A vehicle hangs by a mushroom-shaped fitting in a docking frame, held by two sliding bolts. A cover is needed to keep the bolts down and the fitting's head centred. One a year.

Datum: the fitting's axis, and the top of the frame's two beams.
- The beams run across the ship, 160 wide, with centrelines 220 fore and aft.
- The bolts lie between them, 278 wide, with their tops 1 below the datum. Their tails are at 425 when shut and 495 when open.
- The fitting's head is 260 diameter, cylindrical from 1 below the datum to 29 above it.
- Latch cylinders begin at 555 and camera masts at 630.
- In 10 degrees of roll the head pushes sideways with 40 kN.
- It must come off to service the latches. Salt water.

One plate can do both jobs: its underside holds the bolts down, and a hole in it centres the head. It is cut from 20 mm S355, 980 × 540.

At 490 from the centre it covers the bolts to within 5 mm of their tails even when open, and stays clear of the cylinders. It reaches 270 fore and aft, past the beams' centrelines.

The hole is bored to 261, half a millimetre round the head. Side thrust of 40 kN over 260 × 20 presses it with 8 MPa, and the full thickness meets the cylindrical part of the head. Eight M16 screws into the beams make it removable. Two 6.6 holes beside the bore hold the plate for boring.

CAD program (CadQuery, mm):

```python
"""Latch cover."""

import cadquery as cq

SIDES = BOTH = (-1, 1)
CLEAR = {3: 3.4, 6: 6.6, 8: 9, 12: 13.5, 16: 17.5, 20: 22, 24: 26}
WEB_T = 20
LATCH_BEAM_Y = 220
LATCH_COVER_X = 340
LATCH_SCREWS = [(side * LATCH_COVER_X + u, way * LATCH_BEAM_Y) for side in SIDES for u in (-100, 100) for way in BOTH]
FITTING_D = 260


def beside_bore(d):
    return [(side * (d / 2 + 13), 0) for side in SIDES]


LATCH_MOUTH = FITTING_D + 1


def make_latch_cover():
    """It keeps the bolts down, and its hole centres the head of the lift fitting. z = 0 is at half its thickness, 10 above the top of the beams."""
    return (
        cq.Workplane("XY")
        .box(2 * LATCH_COVER_X + 300, 2 * LATCH_BEAM_Y + 100, WEB_T)
        .edges("|Z")
        .fillet(20)
        # A bore, and beside it the two holes that hold the plate for boring.
        .faces(">Z")
        .workplane(origin=(0, 0, 0))
        .hole(LATCH_MOUTH)
        .faces(">Z")
        .workplane(origin=(0, 0, 0))
        .pushPoints(beside_bore(LATCH_MOUTH))
        .hole(CLEAR[6])
        .faces(">Z")
        .workplane(origin=(0, 0, 0))
        .pushPoints(LATCH_SCREWS)
        .hole(CLEAR[16])
    )


result = make_latch_cover()
```
